This is the moving half of the left hinge on a clear polycarbonate lid, about 90 g, carried by two hinges. The lid covers a laboratory heater and swings up through 102°.

Measure from the pin's axis at the leaf's mid-width, lid shut.

- **Deck:** flat, 5.5 mm below; nothing may scrape it.
- **Lid wall:** 2.5 mm thick. Its outer face is 6 mm in front at deck level and leans 1° forward. The rim has a notch, 18 mm wide and 2 mm high, centred on the leaf. A 3.2 mm hole goes through the wall at axis height, 3.4 mm to the right.
- **Pin:** M5 headless screw, 20 mm long, thread-locked, entering from the left. It must be fixed in this leaf over 6 mm; the rest turns in the fixed half.
- **Washer:** its face is 8.1 mm to the left.

The lid must come off for replacement, and its plastic must not be clamped, since ethanol is wiped over it daily. We build 3,000 a year.

Barrel and jaw keep one section along the pin, so the leaf is sawn from an extruded 6063-T6 profile. A year takes 3,000 x 16 mm = 48 m, plus saw cuts. The 16 mm length leaves 0.1 mm to the washer and 1 mm a side in the notch.

The jaw is a 2.7 mm slot for the 2.5 mm wall, leaning 1° with it. Its 1.6 mm floor runs through the notch, 0.2 mm above the deck. The floor ends 2.25 mm in front of the axis, so it only rises as the lid opens.

The 9 mm barrel has a blind M5 thread from the left, 7.2 mm deep for the pin's 6 mm.

An M3 countersunk screw enters from behind, through a hole drilled 2.5 mm and tapped M3, which the program draws at 3 mm. At 12 mm long, it seats in the barrel and its tip goes 2 mm into the lid's hole, short of the inner jaw. It locates the lid without clamping it, as stressed polycarbonate can craze in ethanol. At 3.4 mm off centre, its hole clears the pin's bore by 0.7 mm.

CAD program (CadQuery, mm):

```python
"""Left lid leaf. side: 1 for the right hinge, -1 for the left."""

import math
import cadquery as cq

DRAFT = 1
TAP_DRILL = {3: 2.5, 4: 3.3, 5: 4.2}


def tan(degrees):
    return math.tan(math.radians(degrees))


LID_T = 2.5
HINGE_Z = 5.5
LID_OFF = 6
LEAF_W = 16
BARREL_R = 4.5
JAW_T, JAW_H, JAW_LIFT, JAW_PLAY = 1.6, 9.5, 0.2, 0.2
LID_SCREW_X = 3.4
LID_SCREW_Y = 3.9
SUNK_HEAD = 6.72
PIN_D = 5
PIN_TAP_L = 7.2
PIN_DRILL_L = 8.4


def lid_leaf_section():
    """Corners (y, z, radius) about the pin, with the lid shut: a barrel, and a jaw that leans as the lid's wall does."""
    low, floor, top = JAW_LIFT - HINGE_Z, JAW_LIFT + JAW_T - HINGE_Z, JAW_LIFT + JAW_H - HINGE_Z
    at = lambda y, z, r=0: (y - LID_OFF - (z + HINGE_Z) * tan(DRAFT), z, r)
    return [at(-LID_T - JAW_T, low, 0.5), (-BARREL_R / 2, low, 0), (-BARREL_R / 2, -BARREL_R, 0), (BARREL_R, -BARREL_R, BARREL_R), (BARREL_R, BARREL_R, BARREL_R),
            at(JAW_PLAY, BARREL_R), at(JAW_PLAY, floor), at(-LID_T, floor), at(-LID_T, top), at(-LID_T - JAW_T, top, 0.5)]


def leaf_bar(section):
    """A hinge leaf as sawn from its extruded profile."""
    corners = [(y, z) for y, z, _ in section]
    outline = cq.Sketch().polygon(corners + corners[:1])
    for y, z, radius in section:
        if radius:
            outline = outline.reset().vertices(cq.selectors.NearestToPointSelector((y, z, 0))).fillet(radius - 0.01)
    return cq.Workplane("YZ").placeSketch(outline.reset()).extrude(LEAF_W / 2, both=True)


def pin_hole(side):
    """A blind hole for the pin, then the tap drill, depth to its shoulder, with a 140 degree point."""
    drill_r = TAP_DRILL[PIN_D] / 2
    profile = [(0, 0), (0, PIN_D / 2), (PIN_TAP_L, PIN_D / 2), (PIN_TAP_L, drill_r),
               (PIN_DRILL_L, drill_r), (PIN_DRILL_L + drill_r / tan(70), 0)]
    return (
        cq.Workplane("XY")
        .polyline([(side * (LEAF_W / 2 - depth), r) for depth, r in profile])
        .close()
        .revolve(360, (0, 0, 0), (1, 0, 0))
    )


side = -1

leaf = (
    leaf_bar(lid_leaf_section())
    .cut(pin_hole(side))
    .copyWorkplane(cq.Workplane("ZX", origin=(-side * LID_SCREW_X, BARREL_R, 0)))
    .cskHole(3, SUNK_HEAD + 2 * (BARREL_R - LID_SCREW_Y), 90, BARREL_R + LID_OFF + 1)
)

result = leaf
```
